Design the hook at the end of a trailer winch's rope. It pulls up to 5.3 kN, in line from rope to load.

At the top it links into a rope thimble, which is 15 mm wide inside and 7.5 mm across its groove. The thimble is bent open to fit, and must swing freely afterwards. At the bottom it takes bow eyes bent from 12 mm bar.

A sprung latch, 12 mm wide outside and 10 inside, will close the mouth. It turns on a 4 mm pin. From the pin it hangs 34 mm down toward the tip, with its outer face 5 mm to the mouth's side, and it must come to rest against the inside of the tip. Its two spring coils, 7.7 mm across, sit round the pin between 1.5 and 4.8 mm either side of the hook's middle plane.

Expect salt water and being dropped on concrete. 20,000 a year.

The bowl has an inside radius of 12 mm, so a 12 mm bar lies in it with room to swing. The worst section is at the back of the bowl, about 20 mm wide and 13 mm thick. Its centre is 22 mm off the line of pull: 5,300 N x 22 mm = 117 N m, which with the direct pull makes about 360 MPa at the inner edge. C45 hardened to about 34 HRC stands roughly twice that.

The eye is a ring of 8.2 mm bar with a 15.4 mm opening, so it swings freely in the thimble.

The latch's pin goes through a lug 3 mm thick with a 4.2 mm hole. Hollows of 4 mm radius on both sides make room for the coils. The tip's inside face lies where the latch's end lands.

It is drop-forged flat. Shank, bowl and tip are elliptical in section about one parting plane, which gives draft and no sharp edges. The eye is punched out, the lug drilled, and the hook hardened, zinc plated and baked.

CAD program (CadQuery, mm):

```python
"""Hook."""

import cadquery as cq
from math import cos, radians, sin


def polar(radius, angle, about=(0, 0)):
    return about[0] + radius * cos(radians(angle)), about[1] + radius * sin(radians(angle))


EYE_R, EYE_BAR, EYE_BLEND, BOWL, BOWL_R = 11.8, 8.2, 5, (0, -52), 12
HOOK_SHANK = [(0, -11.5, 0, 20, 6), (-0.5, -17.5, -14, 18, 11.5), (-5, -26.5, -20, 17.5, 10.5), (-11.5, -33, -24, 18, 12), (-17.5, -40, -21, 19, 12.5)]
HOOK_BOWL = [(170, 20, 13), (190, 20.5, 13.5), (210, 21, 13.5), (230, 21, 13.5), (250, 21, 13.5), (275, 20.5, 13), (300, 19.5, 12.5), (320, 17.5, 11.5)]
HOOK_TIP = [(20, -57, 153, 14, 10), (22.5, -50, 160, 10.5, 8), (24, -45.5, 160, 8, 6.5), (24.7, -43.5, 160, 6, 5), (25.2, -42, 160, 2.5, 2)]
LUG, LUG_R, LUG_T, LUG_HOLE, LUG_POCKET = (10, -18), 4.7, 3, 4.2, 4


def hook_forging():
    eye = cq.Solid.makeTorus(EYE_R, EYE_BAR / 2).rotate((0, 0, 0), (0, 0, 1), 90)

    bowl = [(*polar(BOWL_R + w / 2, a, BOWL), a - 180, w, t) for a, w, t in HOOK_BOWL]
    sections = []
    for x, y, angle, width, thickness in HOOK_SHANK + bowl + HOOK_TIP:
        plane = cq.Plane((x, y, 0), (*polar(1, angle), 0), (*polar(1, angle - 90), 0))
        sections.append(cq.Workplane(plane).ellipse(width / 2, thickness / 2).val())
    hook = cq.Solid.makeLoft(sections)

    body = cq.Workplane(obj=eye).union(cq.Workplane(obj=hook))
    body = (
        body.edges()
        .filter(lambda e: e.BoundingBox().ymin > LUG[1] - LUG_R and e.BoundingBox().ymax < 0)
        .fillet(EYE_BLEND)
    )

    # room for the spring's coils
    pocket = cq.Workplane(obj=cq.Solid.makeCone(LUG_POCKET, LUG_POCKET + 0.7, 5, cq.Vector(*LUG, LUG_T / 2)))
    body = body.cut(pocket).cut(pocket.mirror("XY"))

    lug = (
        cq.Workplane("XZ", origin=(*LUG, 0))
        .polyline([(0, -LUG_T / 2), (LUG_R - 0.3, -LUG_T / 2), (LUG_R, 0), (LUG_R - 0.3, LUG_T / 2), (0, LUG_T / 2)])
        .close()
        .revolve(360, (0, 0, 0), (0, 1, 0))
    )
    return body.union(lug)


lug_hole = cq.Workplane("XY", origin=(*LUG, 0)).circle(LUG_HOLE / 2).extrude(EYE_BAR / 2, both=True)

result = hook_forging().cut(lug_hole)
```
